This screw turns the rotation of a hand-driven nut into the straight motion of a valve stem. It doesn't rotate itself. Take its stem-side end as datum.

- The stem, 9.96 mm in diameter, enters by 7.5 mm. A hardened 4 mm pin, pressed across both 4.5 mm from the datum, carries all thrust and torque.
- The pin's ends run in a slotted guide with a 17 mm bore.
- The bronze nut has a left-hand trapezoidal thread, 14 mm nominal, 2 mm pitch, two starts, 18 mm long.
- Open, the nut's thread begins 11 mm from the datum, at the floor of a 16.5 mm recess. The screw must stop against that floor. Shut, the screw has moved 25.7 mm out of the nut towards the stem.
- Open, the tip may not pass 54.5 mm, the face of the knob.
- Worst load: 3.8 kN with 5 N·m, at either stop.
- Room air, greased; 400 a year.

Two diameters do the work: a hub for the stem and a thread for the nut. Both are turned from one bar of stainless 304, which runs well on greased bronze.

The hub is 16 mm in diameter and 11 mm long. It clears the guide's bore, and its end face is the open stop. Its 10 mm bore is 8 mm deep, so the stem ends 0.5 mm short of the bottom and the pin alone sets the position. At 3.8 kN the pin presses on two 3 mm walls with 3,800 / (2 × 3 × 4) = 158 MPa, the highest stress in the part.

Behind the hub a relief, 11 mm in diameter and 6 mm long, lets the threading tool run out. Its section carries 3,800 / 95 = 40 MPa.

The thread runs on to 54 mm. It engages 12 mm of nut when open and about 16 mm when shut. A 1.5 mm chamfer leads it in.

CAD program (CadQuery, mm):

```python
"""Lead screw."""

import cadquery as cq
from math import radians, tan

EDGE = 0.5
THREAD_D, PITCH, STARTS = 14, 2, 2  # Tr14 x 4 (P2) left hand, so that clockwise shuts
SCREW_ROOT_D = 11.5
ROOT_W = 0.7
FLANK = 15
HUB_D, HUB_L, HUB_BORE_H, SCREW_L, RELIEF_D, RELIEF_L = 16, 11, 8, 54, 11, 6
CROSS_PIN_HOLE = 3.98
CROSS_PIN_AT = 4.5
STEM_D = 10


def disc(d, start, end):
    """A cylinder on the z axis of the part in hand."""
    return cq.Workplane("XY", origin=(0, 0, start)).circle(d / 2).extrude(end - start)


def thread_grooves(root_d, crest_d, start, end):
    """Turns of the left-hand trapezoidal groove, one at each pitch, so that they make both starts."""
    wide = ROOT_W / 2 + abs(crest_d - root_d) / 2 * tan(radians(FLANK))
    helix = cq.Wire.makeHelix(PITCH * STARTS, PITCH * STARTS, root_d / 2, lefthand=True)
    turn = (
        cq.Workplane("XZ")
        .polyline([(root_d / 2, -ROOT_W / 2), (crest_d / 2, -wide), (crest_d / 2, wide), (root_d / 2, ROOT_W / 2)])
        .close()
        .sweep(helix, isFrenet=True)
    )
    return [turn.translate((0, 0, start + n * PITCH)) for n in range(-STARTS, round((end - start) / PITCH) + 1)]


screw = (
    disc(HUB_D, 0, HUB_L)
    .union(disc(RELIEF_D, HUB_L, HUB_L + RELIEF_L))
    .union(disc(THREAD_D, HUB_L + RELIEF_L, SCREW_L))
    .faces(">Z")
    .edges()
    .chamfer((THREAD_D - RELIEF_D) / 2)
)
for groove in thread_grooves(SCREW_ROOT_D, THREAD_D + EDGE, HUB_L + RELIEF_L, SCREW_L):
    screw = screw.cut(groove)
screw = screw.cut(disc(STEM_D, 0, HUB_BORE_H))
cross_hole = cq.Workplane("YZ", origin=(0, 0, CROSS_PIN_AT)).circle(CROSS_PIN_HOLE / 2).extrude(HUB_D, both=True)
screw = screw.cut(cross_hole)

result = screw
```
